Four of these in each stair-climbing truck, 1,200 a year, guide two toothed rubber tracks round their bends without driving them, at about 17 rpm in rain and grit. The track is 49 mm wide; its tooth tips run at a radius of 52.4 mm and its back at 63.5 mm, and it must slide on from the outer side once the roller is in place. Measured outward from the track face's inner edge, a chassis plate lies at −5.5 mm and two 6003 bearings (17 x 35 x 10 mm) sit at 7.5 to 17.5 and 30.5 to 40.5 mm; a dished steel flange, 10 mm deep and 122 mm across, closes the outer side with four M5 x 12 screws on a 25 mm radius. A step edge can press with 785 N.

The track's teeth only rest here, so the running face is a plain cylinder, 104.8 mm in diameter and 50.5 mm wide. That leaves the track 1.5 mm of side play.

Acetal suits it: light, rustproof, and smooth against the track's teeth. I turn it from a sawn slug, with no mould to pay for.

The inner edge has a fixed lip 3 mm thick and 122 mm across. It clears the chassis plate by 2.5 mm and stays 2.5 mm below the track's back, so step edges meet rubber. The outer edge has no lip, and the bolted flange takes its place once the track is on.

The bearing seats are 34.9 mm, for 0.1 mm of press in plastic. A land 13 mm wide, bored to 31 mm, sets the spacing between them. The flange sits in a turned recess, on M5 threads 13 mm deep.

Eight 20 mm holes save weight and leave 4.4 mm under the running face.

The part in build123d (millimetres):

```python
"""Roller."""

import math
from build123d import *

LEAD = 0.5  # lead-in chamfer of bores and shaft ends
PITCHES = {3: 0.5, 4: 0.7, 5: 0.8, 6: 1, 8: 1.25, 10: 1.5, 12: 1.75}
BEARINGS = {6005: (25, 47, 12), 6003: (17, 35, 10), 6001: (12, 28, 8), 6000: (10, 26, 8)}
ROLLER_R = 52.4
WHEEL_X, WHEEL_W = 95.5, 50.5
FLANGE_R = 61
FLANGE_BORE = 31
DISH_DEPTH, DISH_R, DISH_FLOOR_R, DISH_PLAY = 10, 46, 36, 1
FLANGE_SCREW_R, FLANGE_SCREWS = 25, 4
ROLLER_LIP = 3
SPACER_L = 13
HUB_X = WHEEL_X + WHEEL_W - DISH_DEPTH
ROLLER_PRESS = 0.1


def polar(r, angle, about=(0, 0)):
    return about[0] + r * math.cos(math.radians(angle)), about[1] + r * math.sin(math.radians(angle))


def bearing_to(a, b):
    return math.degrees(math.atan2(b[1] - a[1], b[0] - a[0]))


FLANGE_HOLES = tuple(polar(FLANGE_SCREW_R, 45 + 360 * k / FLANGE_SCREWS) for k in range(FLANGE_SCREWS))
ROLLER_SEAT = BEARINGS[6003][1] - ROLLER_PRESS
ROLLER_BORE = (-ROLLER_LIP, (ROLLER_SEAT, HUB_X - WHEEL_X - 10 - SPACER_L), (FLANGE_BORE, HUB_X - WHEEL_X - 10), (ROLLER_SEAT, HUB_X - WHEEL_X))


def tangents(circles):
    """For each circle (x, y, r) of a loop, the way in which the line to the next one leaves it; r < 0 is a hollow."""
    return [bearing_to(a, b) + math.degrees(math.asin((a[2] - b[2]) / math.dist(a[:2], b[:2])))
            for a, b in zip(circles, [*circles[1:], circles[0]])]


def wrap(*circles):
    """The face inside a band laid anticlockwise round circles (x, y, r)."""
    ways, edges = tangents(circles), []
    for k, (x, y, r) in enumerate(circles):
        come, go, after = ways[k - 1], ways[k], circles[(k + 1) % len(circles)]
        sweep = (go - come) % 360 - 360 * (r < 0)
        if r:
            edges.append(Edge.make_three_point_arc(*(polar(r, come - 90 + sweep * f, (x, y)) for f in (0, 0.5, 1))))
        edges.append(Edge.make_line(polar(r, go - 90, (x, y)), polar(after[2], go - 90, after[:2])))
    return Face(Wire(edges))


def corner(before, at, after, r):
    """The circle that rounds a corner, as wrap takes it."""
    come = bearing_to(before, at)
    turn = (bearing_to(at, after) - come + 180) % 360 - 180
    return (*polar(r / math.cos(math.radians(turn / 2)), come + turn / 2 + math.copysign(90, turn), at[:2]), math.copysign(r, turn))


def outline(*corners):
    """The face inside corners (x, y) or (x, y, radius)."""
    area = sum(a[0] * b[1] - a[1] * b[0] for a, b in zip(corners, [*corners[1:], corners[0]]))
    corners = corners if area > 0 else corners[::-1]
    return wrap(*(corner(corners[k - 1], c, corners[(k + 1) % len(corners)], c[2] if len(c) > 2 else 0) for k, c in enumerate(corners)))


def stepped(steps, inside=False, lead=LEAD):
    """The (radius, z) line of a stepped shaft or bore, its standing corners chamfered."""
    way, z, line = -1 if inside else 1, steps[0], []
    radii = [None, *(d / 2 for d, _ in steps[1:]), None]
    for k, (d, end) in enumerate(steps[1:], 1):
        a, b = (lead if other is None else max(0, min(lead, way * (d / 2 - other) / 2)) for other in (radii[k - 1], radii[k + 1]))
        a, b = (min(c, (end - z) * 0.4) for c in (a, b))
        line += [(d / 2 - way * a, z)] * bool(a) + [(d / 2, z + a), (d / 2, end - b)] + [(d / 2 - way * b, end)] * bool(b)
        z = end
    return line


def half_section(outer, inner=None):
    """The face to revolve about Z, between two (radius, z) lines."""
    return Plane.XZ * outline(*outer, *(inner or [(0, outer[0][1]), (0, outer[-1][1])])[::-1])


def drill_depth(thread, depth):
    return depth + 3 * PITCHES[thread]


def tapped(thread, depth):
    """A blind tapped hole, down from z = 0, with the drill's run-on and point."""
    core, floor = (thread - PITCHES[thread]) / 2, drill_depth(thread, depth)
    return Solid.revolve(Plane.XZ * outline((0, 0), (thread / 2, 0), (thread / 2, -depth), (core, -depth), (core, -floor), (0, -floor - 0.6 * core)), 360, Axis.Z)


RECESS = ((DISH_FLOOR_R + DISH_PLAY, 0), (DISH_R + 2 * DISH_PLAY, DISH_DEPTH))
ROLLER = (stepped((-ROLLER_LIP, (2 * FLANGE_R, 0), (2 * ROLLER_R, WHEEL_W))),
          [*stepped(ROLLER_BORE, True), *((r, WHEEL_W - DISH_DEPTH + z) for r, z in RECESS)])
ROLLER_TAP, ROLLER_HOLE_D, ROLLER_HOLES = (5, 13), 20, [polar(38, 22.5 + 45 * k) for k in range(8)]

with BuildPart() as p:
    revolve(half_section(*ROLLER), Axis.Z)
    with Locations(*((*at, WHEEL_W - DISH_DEPTH) for at in FLANGE_HOLES)):
        add(tapped(*ROLLER_TAP), mode=Mode.SUBTRACT)
    with Locations(*ROLLER_HOLES):
        Hole(ROLLER_HOLE_D / 2)

result = p.part
```
